Four cased electronic units of a spraying drone need a common deck above its top plate. Taken from the deck's centre, with y forward, they are a flight controller of 48 x 72 mm at the centre, a receiver of 60 x 30 at y = 61, a hub of 36 x 28 at (-24, -61) and a radio of 42 x 28 at (22, -61). They weigh 157 g together, stick on with adhesive pads and see up to 2.6 g. The deck stands on four M3 posts, 10 mm high, at (±54, ±62). About twenty leads of 2 and 3 mm come up from below on both sides of the flight controller. The bay is closed but warm and humid. 200 are needed a year.

At 2.6 g the units press with only 4 N, so a flat sheet on four posts is enough. I rout it from 1.5 mm phenolic laminate, which is light, does not corrode and needs no mould at 200 a year. The outline is 128 x 156 mm: the receiver reaches y = 76 and the edge lies at 78. Corners of R18 leave 8 mm of material round each 3.4 mm screw hole.

The leads set the two openings. Each is 24 x 72 mm, as long as the flight controller, and starts 6 mm beside its case, so a lead rises next to the port that it serves. Their ends stop at y = ±36, which leaves 10 mm of sheet before the receiver. A 10 mm strip remains outside each opening to tie the front and rear posts together. The openings' corners have R8, which a router bit cuts easily and which does not start a crack.

The part in FreeCAD (millimetres):

```python
"""Avionics carrier."""

import FreeCAD as App
import Part
from FreeCAD import Vector

CLEAR = {3: 3.4}  # clearance holes
CARRIER_SIZE = (128, 156)
CARRIER_T = 1.5
CARRIER_POSTS = [(x, y) for x in (54, -54) for y in (62, -62)]
CARRIER_SLOTS = [(42, 0), (-42, 0)]


def rounded_plate(width, height, radius, thickness, center=(0, 0)):
    x, y = center
    plate = Part.makeBox(
        width, height, thickness, Vector(x - width / 2, y - height / 2, 0)
    )
    corners = [
        e
        for e in plate.Edges
        if abs(e.Vertexes[0].X - e.Vertexes[1].X) < 1e-6
        and abs(e.Vertexes[0].Y - e.Vertexes[1].Y) < 1e-6
    ]
    return plate.makeFillet(radius, corners)


def drilled_sheet(sheet, thickness, holes):
    drills = [
        Part.makeCylinder(d / 2, thickness + 2, Vector(x, y, -1))
        for d, places in holes.items()
        for x, y in places
    ]
    return sheet.cut(drills)


def carrier_sheet():
    sheet = rounded_plate(*CARRIER_SIZE, 18, CARRIER_T)
    for place in CARRIER_SLOTS:
        sheet = sheet.cut(rounded_plate(24, 72, 8, CARRIER_T, place))
    return sheet


def make_avionics_carrier():
    return drilled_sheet(carrier_sheet(), CARRIER_T, {CLEAR[3]: CARRIER_POSTS})


result = make_avionics_carrier()
Part.show(result)
```
